Each fork of a sack gripper hangs from two beams by one of these; 400 a year. The second is mounted turned half round. Datum: the gripper's axis, on the beams' underside, y outward.

- Beams: 30 mm wide, centred at x = ±128, slotted below for M6 nuts.
- Fork bearings below: M8 threads at x = ±157, y = 190 and 262.
- Air cylinder mounts above: M6 threads at x = ±45.5, y = 308 and 340. The cylinder's axis is 43 mm above the datum and pushes with 1,870 N along y.
- A lever swings through the plate's plane within |x| < 30, y from 165 to 262.
- The fork's arms turn beyond |x| = 170.
- A hose clamp with an M6 stud must end up on the same end of the gripper at both plates.

One plate ties bearings and cylinder together, so the cylinder's force closes within it and the beams mainly carry weight. It is milled from 12 mm 6061-T6.

The shape is a U, open toward the gripper's middle. The gap is 208 mm wide and ends at y = 280, 18 mm beyond the lever's sweep. Each leg is 63 mm wide, covers its beam and stops at x = 167, 3 mm short of the swing arms.

The cylinder pushes 49 mm above the plate's mid-plane and twists the web with 92 N m, half to each side. At its narrowest, about 37 mm, the shear stress is 46,000 / (0.267 × 37 × 12²) = 32 MPa, where 0.267 is the torsion factor of a section about three times as wide as thick.

Holes are 6.6 mm for the beams and cylinder mounts and 9 mm for the bearings. Two M6 threads at x = ±88 serve the hose clamp. Only one is used on each plate, which lets the same plate fit both sides.

CAD program (CadQuery, mm):

```python
"""Saddle plate."""

import cadquery as cq

SIDES = (-1, 1)
CLEARANCE = {3: 3.4, 4: 4.5, 5: 5.5, 6: 6.6, 8: 9, 10: 11, 12: 13.5, 16: 17.5, 20: 22, 24: 25}

BEAM_X = 128
SHAFT_Y = 226
SADDLE_T, SADDLE_SCREWS = 12, (184, 292)
BLOCK_X = 147
BLOCK_T = 20
BLOCK_SCREW = 36
TRUNNION = (332, -74)
TRUNNION_X = 38
TRUNNION_T = 15
SADDLE_HALF = [(104, 172, 4), (BLOCK_X + BLOCK_T, 172, 4), (BLOCK_X + BLOCK_T, 306, 4), (120, 306, 12), (70, 352, 6)]
SADDLE = [(104, 280, 14), *SADDLE_HALF, *[(-x, y, r) for x, y, r in SADDLE_HALF[::-1]], (-104, 280, 14)]
TRUNNION_SCREWS = (-24, 8)
SADDLE_HOLES = [
    (CLEARANCE[6], [(side * BEAM_X, y) for side in SIDES for y in SADDLE_SCREWS]
     + [(side * (TRUNNION_X + TRUNNION_T / 2), TRUNNION[0] + y) for side in SIDES for y in TRUNNION_SCREWS]),
    (CLEARANCE[8], [(side * (BLOCK_X + BLOCK_T / 2), SHAFT_Y + k * BLOCK_SCREW) for side in SIDES for k in SIDES]),
    (6, [(side * 88, 298) for side in SIDES]),  # M6 thread, right through
]


def make_saddle_plate():
    plate = cq.Workplane("XY").polyline([(x, y) for x, y, _ in SADDLE]).close().extrude(-SADDLE_T)
    for x, y, radius in SADDLE:
        plate = plate.edges(cq.selectors.NearestToPointSelector((x, y, -SADDLE_T / 2))).fillet(radius)
    for diameter, spots in SADDLE_HOLES:
        plate = plate.faces(">Z").workplane(origin=(0, 0, 0)).pushPoints(spots).hole(diameter)
    return plate


result = make_saddle_plate()
```
